Three inductive sensors watch a flag that rides up and down on a rod under a machine's deck. They need a holder. Datum: the rod's axis, at the deck's underside.

- Sensors: M8 x 1, 30 mm long, 15 g each, lying level one above the other and pointing at the rod. Their faces belong 8 mm from the axis. Each is held by two nuts, 13 mm across flats and 4 mm thick.
- Depths below the deck: upper limit 4.5 mm, home 52 mm, lower limit 70 mm. Both limits must be adjustable by 2 mm either way.
- Deck: two M4 threads, 9.5 mm deep, 32.5 mm from the axis on the sensors' side and 30 mm apart. Midway between them runs a pocket, 18 mm wide and 6 mm deep, with room for the upper sensor's nuts.
- The table lies 80 mm below the deck.

There is no load beyond sensors and leads. Wire dust falls here. Fifty a year.

Positions matter here, not strength: three sensors of 15 g hang on it. Aluminium bar is quick to mill, and one part holds all three sensors in line. It is then anodised.

The shape is an angle, 40 mm wide: a 4 mm wall hanging down, with two ears under the deck.

- **Wall.** It stands 18.5 mm from the rod. Each sensor reaches 10.5 mm past it, which leaves room for the front nut.
- **Holes.** Home has a plain 8.4 mm hole. The two limits have slots that give 2 mm either way. The upper one is open at the top, as a sensor set 2.5 mm below the deck leaves no metal above it.
- **Height.** 79 mm. At its lowest setting the bottom nut's bearing face reaches down to 78.5 mm and still sits fully on the wall, and the table stays 1 mm clear.
- **Ears.** Each is 10 mm wide and 8 mm thick, with a 4.5 mm hole. The 20 mm gap between them leaves the deck's pocket open for the upper sensor's nut.

The model, in CadQuery:

```python
"""Sensor bracket. Origin: middle of the wall's face towards the rod, at the deck's underside; z points up, and the rod's axis stands at x = 18.5."""

import cadquery as cq

CLEARANCE = {3: 3.4, 4: 4.5, 5: 5.5, 6: 6.6, 8: 9}
carriage_gap = 21
lay_down, lay_up, limit_margin = 10, 48, 2  # the flag's working travel down and up; the limits lie so far beyond it, and the rod's end stops as far again
lift_down, lift_up = lay_down + 2 * limit_margin, lay_up + 2 * limit_margin
buffer_l = carriage_gap - lift_down
stop_pocket_depth = 6
flag_drop = lift_up + buffer_l - stop_pocket_depth
flag_t = 5
flag_neck = 1.5
sensor_hole = 8.4
home_drop, sensor_slot = 52, 4  # both limit sensors are set in slots, 2 either way
sensor_drops = [flag_drop + flag_neck - lay_up - limit_margin, home_drop, flag_drop + flag_t + lay_down + limit_margin]  # upper limit, home and lower limit under the deck
bracket_w, bracket_h, bracket_t, bracket_r = 40, 79, 4, 1
ear_l, ear_w, ear_t, bracket_screw = 22, 10, 8, 14  # its two ears under the deck
bracket_pitch = bracket_w - ear_w


def grid(dx, dy, at=(0, 0)):
    """The corners of a rectangle; a pair if one side is 0."""
    return [(at[0] + x, at[1] + y) for x in sorted({-dx / 2, dx / 2}) for y in sorted({-dy / 2, dy / 2})]


nut_room = (
    cq.Workplane("XY")
    .box(ear_l, bracket_w - 2 * ear_w, bracket_h, centered=(False, True, False))
    .translate((-bracket_t - ear_l, 0, -bracket_h))
)
sensor_cuts = (
    cq.Workplane("YZ")
    .slot2D(2 * sensor_drops[0] + sensor_slot + sensor_hole, sensor_hole, 90)  # open at the top
    .extrude(-bracket_t)
    .pushPoints([(0, -home_drop)])
    .circle(sensor_hole / 2)
    .extrude(-bracket_t)
    .pushPoints([(0, -sensor_drops[2])])
    .slot2D(sensor_slot + sensor_hole, sensor_hole, 90)
    .extrude(-bracket_t)
)

result = (
    cq.Workplane("XZ")
    .polyline([(0, 0), (-ear_l, 0), (-ear_l, -ear_t), (-bracket_t, -ear_t), (-bracket_t, -bracket_h), (0, -bracket_h)])
    .close()
    .extrude(bracket_w / 2, both=True)
    .edges("|Y")
    .edges(cq.selectors.NearestToPointSelector((-bracket_t, 0, -ear_t)))
    .fillet(bracket_r)
    .cut(nut_room)  # room for the upper sensor's nut
    .copyWorkplane(cq.Workplane("XY"))
    .pushPoints(grid(0, bracket_pitch, (-bracket_screw, 0)))
    .hole(CLEARANCE[4])
    .cut(sensor_cuts)
)
```
